A strut is needed to carry the 2.8 kN locking force of filter pliers from the moving handle to an adjusting screw. Its datum is a 4.9 mm rivet between handle walls 7.4 mm apart; in the locked position its other end is centred at (50.7, 20.7), bears rearward on the screw's flat 5.6 mm tip, and slides 29 mm along a round-backed channel, 9 mm wide with 4.3 mm inside radius, whose back lies 7.9 mm above that centre. The channel's underside is a 5.2 mm slot, through which the strut passes and out of which that end must not fall, while it rocks by some 30°. A release lever supports the strut from below at (32, -1.3) with 90 N, and the moving handle, whose floor lies 8.9 mm from the rivet's centre and has 3 mm inside corners, should stop against it when open by about 62°; 100,000 a year, in oily use.

Two widths settle this piece: its end must be wider than the 5.2 mm slot, and its arm narrower. I blank it from 7 mm C45 plate and coin the arm to 4.5 mm, with 45° steps. The head then overlaps the slot by 0.9 mm a side and needs no retainer. The arm clears it by 0.35 mm a side.

The head is round about one centre, so it can rock without changing the setting: 5 mm radius toward the screw and 7.8 mm toward the channel's back, 0.1 mm clear. Its top is crowned to the channel's 4.3 mm radius.

The eye and the hump over the lever keep the full 7 mm, which guides them between the handle's walls and gives the lever a broad, flat underside to lift. A toe beside the eye meets the rounded corners of the handle's floor as the opening stop.

The arm is about 7 mm deep at its narrowest: 2,800 / (4.5 × 7) = 89 MPa in direct compression. The link is hardened and nickel plated. The coin takes 36% of the thickness, so it needs annealed strip and a die trial.

CAD program (CadQuery, mm):

```python
"""Toggle link. The origin is the pliers' main pivot; the brief's datum, the rivet, is at PIVOT_C."""

from math import cos, radians, sin, sqrt
import cadquery as cq


def polar(centre, radius, angle):
    return centre[0] + radius * cos(radians(angle)), centre[1] + radius * sin(radians(angle))


PIVOT_C = (19.3, -15.4)  # the link's rivet in the moving handle
PIVOT_D = (70, 5.3)  # centre of the link's head
HOLE_D = 5
CAM_X = 51.3
CAM_Y = -16.7
LINK_T, LINK_PLATE, HUMP_Y = 4.5, 7, CAM_Y + 0.08
HEAD_TOP_R, HEAD_REAR_R, HEAD_LOW_R, HEAD_CROWN_R, HEAD_LAND = 7.8, 5, 3.8, 4.3, 1.6
HEAD = [(*polar(PIVOT_D, HEAD_TOP_R, 108), 2.5), polar(PIVOT_D, HEAD_TOP_R, 90), (*polar(PIVOT_D, HEAD_TOP_R, 64), 2),
        (*polar(PIVOT_D, HEAD_REAR_R, 14), 0), polar(PIVOT_D, HEAD_REAR_R, 0), (*polar(PIVOT_D, HEAD_REAR_R, -42), 2.5),
        (*polar(PIVOT_D, HEAD_LOW_R, -120), 5)]
HUMP = [(CAM_X + 1.3, -6.8, 10), (CAM_X + 1.3, HUMP_Y, 1), (31, HUMP_Y, 10)]
TOE = [(20, -21.8, 10), (9.5, -17.4, 2.5), (15.2, -11.5, 8)]  # meets the rounded corners of the handle's floor when fully open
LINK = [*TOE, (36.5, -3.1, 3), (40.5, -3.3, 3), (44, -0.6, 5), (62.5, 6.6, 10), *HEAD, *HUMP]
COINED = [(5, -9.8, 0), (22, -9.8, 5), (36, -12.5, 5), (67, -12.5, 0), (69.5, 1, 2), (66, 4, 2), (66, 20, 0), (5, 20, 0)]


def outline(points):
    """A wire of lines and arcs, with its corners rounded."""
    shape = cq.Workplane("XY").moveTo(*points[0][:2])
    middle = None
    for point in points[1:]:
        if len(point) == 2:
            middle = point
        elif middle:
            shape = shape.threePointArc(middle, point[:2])
            middle = None
        else:
            shape = shape.lineTo(*point[:2])
    wire = shape.close().val()
    for x, y, r in (p for p in points if len(p) == 3 and p[2]):
        corner = min(wire.Vertices(), key=lambda v: (v.Center() - cq.Vector(x, y, 0)).Length)
        wire = wire.fillet2D(r, [corner])
    return wire


# what the coining blow presses out of one face of the plate
coin_depth = (LINK_PLATE - LINK_T) / 2
coin_top = outline(COINED)
coin_floor = coin_top.offset2D(-coin_depth, "intersection")[0]  # 45 degree flanks
coining = cq.Solid.makeLoft([
    coin_top.translate(cq.Vector(0, 0, LINK_PLATE / 2)),
    coin_floor.translate(cq.Vector(0, 0, LINK_T / 2)),
])

# crown of the head
crown_x = HEAD_TOP_R - HEAD_CROWN_R
crown = (
    cq.Workplane(cq.Plane(origin=(*PIVOT_D, 0), xDir=(1, 1, 0), normal=(1, -1, 0)))
    .moveTo(crown_x, HEAD_CROWN_R)
    .lineTo(crown_x, HEAD_LAND / 2 + LINK_PLATE)
    .lineTo(crown_x + 2 * HEAD_CROWN_R, HEAD_LAND / 2 + LINK_PLATE)
    .lineTo(crown_x + 2 * HEAD_CROWN_R, HEAD_LAND / 2)
    .lineTo(crown_x + sqrt(HEAD_CROWN_R**2 - (HEAD_LAND / 2) ** 2), HEAD_LAND / 2)
    .threePointArc(polar((crown_x, 0), HEAD_CROWN_R, 45), (crown_x, HEAD_CROWN_R))
    .close()
    .revolve(100, (0, 0, 0), (0, 1, 0), combine=False)
)

link = (
    cq.Workplane("XY")
    .add(outline(LINK))
    .toPending()
    .moveTo(*PIVOT_C)
    .circle(HOLE_D / 2)
    .extrude(LINK_PLATE / 2)
    .cut(cq.Workplane(obj=coining))
    .cut(crown)
    .mirror("XY", union=True)
)

result = link
```
